Halfway up a welding robot's lower arm, a 28 mm conduit needs a fixed point, while a thicker one must slide freely behind it.

Coordinates run across and up the arm, from the first of three bosses.

1. The bosses' faces are level, with M6 threads at (0, 0), (0, 44) and (-66, -16).
2. The conduit runs up the arm, over the outer side, at (-52, 32). A saddle of 1.52 mm sheet clamps it with two M5 screws, 26 mm to either side.
3. The sliding conduit, 33 mm, passes between the bosses, its middle 35 mm to the left of the first; its crest lies 2.5 mm below their faces.
4. The clamped conduit may tug with 50 N in any direction.
5. The saddle's screws must go in from outside, with no hand behind.

Spatter falls on it. One per robot, 300 a year.

Three level bosses and a saddle call for a flat piece, and flat also keeps it off the sliding conduit. I laser-cut it from 3.04 mm DC01 and paint it.

The outline is six-sided, drawn round the three 6.6 mm boss holes and the saddle's two fixings. Nobody can hold a nut behind it, so the saddle's screws go into M5 clinch nuts pressed into 6.4 mm holes.

The nuts stand 2 mm out behind the plate, short of the sliding conduit's crest. Screws 8 mm long would not stop there: past saddle and plate they would end 3.4 mm out, 0.9 mm deeper than the crest. The right-hand one, 9 mm beside the crest, would clear the conduit by under 1 mm, and a conduit that shifts sideways would chafe on its thread. So I fit the saddle with M5 x 6 screws, which end 1.4 mm out, within the nuts, and still hold nearly three threads. They are short to start, so the saddle is first pressed down on its conduit by hand.

The saddle's middle lies outside the triangle of the bosses, 26 mm beyond the line through the upper and the left one. The conduit's axis lies 15.5 mm over the middle of the plate's thickness, so a slanting tug has a lever of √(26² + 15.5²) = 30 mm, and 50 N bend the plate along that line with 1.5 N m. The bosses are 89 mm apart there; less a screw hole, 82 mm of plate remain, so the stress is 1500 / (82 × 3.04² / 6) = 12 MPa. A thinner gauge would also hold that.

The part in build123d (millimetres):

```python
"""Conduit plate. x runs across the arm and z up it; the first boss stands at x = -20, z = 272, the bosses' faces lie at y = -170, and -y is outside."""

import math
from collections import namedtuple
from build123d import *

def polar(diameter, angles, centre=(0, 0)):
    """Points on a circle: a count of them evenly spaced, or one at each angle."""
    angles = [360 * (k + 0.5) / angles for k in range(angles)] if isinstance(angles, int) else angles
    return [(centre[0] + diameter / 2 * math.cos(math.radians(a)), centre[1] + diameter / 2 * math.sin(math.radians(a))) for a in angles]


STOCK = 2.5  # on cast faces that are machined
LEAD_IN = 0.5
PLATE = 3.04
PITCH = {3: 0.5, 4: 0.7, 5: 0.8, 6: 1, 8: 1.25, 10: 1.5, 12: 1.75, 16: 2, 20: 2.5}
CLEAR = {3: 3.4, 4: 4.5, 5: 5.5, 6: 6.6, 8: 9, 10: 11, 12: 13.5, 16: 18}
TAP_DRILL = {3: 2.5, 4: 3.3, 5: 4.2, 6: 5, 8: 6.8, 10: 8.5, 12: 10.2, 16: 14, 20: 17.5}
CLINCH = {3: (4.2, 6.3, 1.5), 4: (5.4, 7.9, 2), 5: (6.4, 8.7, 2), 6: (8.7, 11, 4)}  # self-clinching nuts: hole, body, height
BRACKET_Y, BRACKET_SCREWS = -170, [(-20, 272), (-20, 316), (-86, 256)]
ARM_SADDLE = (-72, 304)
SADDLE_SPAN = 52
ARM_SADDLE_SCREWS = polar(SADDLE_SPAN, (0, 180), ARM_SADDLE)  # M5 x 6: they end within their nuts, clear of the sliding conduit


def rounded(corners):
    """The outline through corners (u, v) or (u, v, radius)."""
    points, ends = [complex(*c[:2]) for c in corners], []
    for k, (p, corner) in enumerate(zip(points, corners)):
        a, b = [(q - p) / abs(q - p) for q in (points[k - 1], points[(k + 1) % len(points)])]
        r, half = corner[2] if len(corner) > 2 else 0, math.acos(max(-1, (a / b).real)) / 2
        ends.append((p + a * r / math.tan(half), p + (a + b) / abs(a + b) * r * (1 / math.sin(half) - 1), p + b * r / math.tan(half)) if r else (p, None, p))
    return [piece for e, f in zip(ends, ends[1:] + ends[:1]) for piece in ([e] if e[1] is not None else []) + [(e[2], None, f[0])]]


def oblong(u0, u1, v0, v1, r=0):
    return rounded([(u0, v0, r), (u1, v0, r), (u1, v1, r), (u0, v1, r)])


def disc(d, at=(0, 0)):
    return [(complex(*at) + d / 2, complex(*at) - d / 2, complex(*at) + d / 2)]


ADD, CUT = Mode.ADD, Mode.SUBTRACT


def spot(axis, level, u=0, v=0):
    return Vector({"X": (level, u, v), "Y": (u, level, v), "Z": (u, v, level)}[axis[-1]])


def way(side):
    return spot(side, -1 if side[0] == "-" else 1)


def facing(side, level, u=0, v=0, turn=0):
    """The place whose z axis looks along a side."""
    return Plane(spot(side, level, u, v), x_dir=spot(side, 0, 1, 0), z_dir=way(side)).location * Location((0, 0, 0), (0, 0, turn))


def wire(axis, level, outline):
    at = lambda p: spot(axis, level, p.real, p.imag)
    if len(outline) == 1:
        start, far, _ = outline[0]
        return Wire([Edge.make_circle(abs(start - far) / 2, Plane(at((start + far) / 2), x_dir=spot(axis, 0, 1, 1), z_dir=way(axis)))])
    return Wire([Edge.make_line(at(a), at(b)) if m is None else Edge.make_three_point_arc(at(a), at(m), at(b)) for a, m, b in outline if abs(a - b) > 1e-6])


def prism(axis, outline, a, b, edge=0, holes=(), draft=0):
    """A sketch extruded from a to b, and narrowing that way by its draft; edge: the radius on both rims, or one for each."""
    face, along = Face(wire(axis, a, outline), [wire(axis, a, h) for h in holes]), spot(axis, b - a)
    solid = Solid.extrude_taper(face if face.normal_at().dot(along) > 0 else -face, along, draft) if draft else Solid.extrude(face, along)
    for level, r in zip((a, b), edge if isinstance(edge, tuple) else (edge, edge)):
        if r:
            solid = solid.fillet(r, [e for e in solid.edges() if all(abs((e @ t).dot(spot(axis, 1)) - level) < 1e-4 for t in (0, 0.5, 1))])
    return solid


def pad(axis, outline, a, b, edge=0, holes=(), mode=ADD, draft=0):
    add(prism(axis, outline, a, b, edge, holes, draft), mode=mode)


def round_solid(profile, place=Location()):
    """A profile of (radius, z) corners revolved about the z axis of a place."""
    return Solid.revolve(Face(wire("Y", 0, rounded(profile))), 360, Axis.Z).moved(place)


def spin(profile, place=Location(), mode=ADD):
    add(round_solid(profile, place), mode=mode)


Panel = namedtuple("Panel", "outline holes flaps", defaults=((), ()))
Sheet = namedtuple("Sheet", "thickness place panel drilled", defaults=((),))


def flap_root(f):
    return Location((*f.start, 0), (0, 0, math.degrees(math.atan2(f.end[1] - f.start[1], f.end[0] - f.start[0]))))


def panels(panel, t, place):
    solids = [prism("Z", panel.outline, 0, t, holes=panel.holes).moved(place)]
    for f in panel.flaps:
        root, centre = place * flap_root(f), t + f.radius if f.angle > 0 else -f.radius
        section = Face(wire("Y", 0, oblong(0, math.dist(f.start, f.end), 0, t)))
        solids.append(Solid.revolve(section, abs(f.angle), Axis((0, 0, centre), (f.angle, 0, 0))).moved(root))
        solids += panels(f.panel, t, root * Location((0, 0, centre), (f.angle, 0, 0)) * Location((0, 0, -centre)))
    return solids


def fold(sheet):
    add(panels(sheet.panel, sheet.thickness, sheet.place))
    machine(sheet.drilled)


def holes(d, points):
    return [disc(d, p) for p in points]


def nut_holes(d, points):
    return holes(CLINCH[d][0], points)


Flat = namedtuple("Flat", "name side level outline")  # faced; all that stands over it within the outline goes
Pocket = namedtuple("Pocket", "name side top floor outline")
Seat = namedtuple("Seat", "name side top floor d at cored fit", defaults=((0, 0), 0, False))  # a bore, opened from the diameter cored
Undercut = namedtuple("Undercut", "name side top floor outline through")  # a back face, reached through a bore on the axis
Sunk = namedtuple("Sunk", "name side top floor d points")  # counterbores and spot faces
Reamed = namedtuple("Reamed", "name side top floor d points")
Tapped = namedtuple("Tapped", "name side top floor d points")
FLAT_CLEARS, TAP_RUN_OUT, REAM_RUN_OUT, DRILL_TIP = 8, 2, 1, math.tan(math.radians(20))


def machine(features):
    """Cuts the features, one after another, from the part being built."""
    for f in features:
        up = -1 if f.side[0] == "-" else 1
        if isinstance(f, Flat):
            pad(f.side, f.outline, f.level, f.level + up * FLAT_CLEARS, mode=CUT)
            continue
        deep, over = abs(f.top - f.floor), STOCK + 1
        if isinstance(f, Pocket):
            pad(f.side, f.outline, f.floor, f.top + up * over, mode=CUT)
        elif isinstance(f, Undercut):
            pad(f.side, f.outline, f.top, f.floor, mode=CUT)
        elif isinstance(f, Seat):
            r, c = f.d / 2, LEAD_IN * f.fit
            spin([(0, -deep), (r, -deep), *([(r, -c), (r + c, 0), (r + c, over)] if c else [(r, over)]), (0, over)], facing(f.side, f.top, *f.at), CUT)
        else:
            r = f.d / 2
            if isinstance(f, Tapped):
                core, end = TAP_DRILL[f.d] / 2, deep + TAP_RUN_OUT * PITCH[f.d]
                bottom = [(0, -end - core * DRILL_TIP), (core, -end), (core, -deep), (r, -deep)]
            elif isinstance(f, Reamed):
                bottom = [(0, -deep - REAM_RUN_OUT - r * DRILL_TIP), (r, -deep - REAM_RUN_OUT)]
            else:
                bottom = [(0, -deep - r * DRILL_TIP * (not isinstance(f, Sunk))), (r, -deep)]
            add([round_solid([*bottom, (r, over), (0, over)], facing(f.side, f.top, *p)) for p in f.points], mode=CUT)


def flat_on(axis, level):
    """Where a panel lies: its outline in the axis's own pair of coordinates, its thickness toward +X, -Y or +Z."""
    return facing({"X": "+X", "Y": "-Y", "Z": "+Z"}[axis], level)


CONDUIT_PLATE = Sheet(PLATE, flat_on("Y", BRACKET_Y), Panel(rounded([(-100, 244, 6), (-52, 244, 6), (2, 232, 5), (2, 328, 5), (-16, 338, 8), (-108, 320, 6)]),
                                                            holes(CLEAR[6], BRACKET_SCREWS) + nut_holes(5, ARM_SADDLE_SCREWS)))
sheet = CONDUIT_PLATE

with BuildPart() as piece:
    fold(sheet)

result = piece.part
```
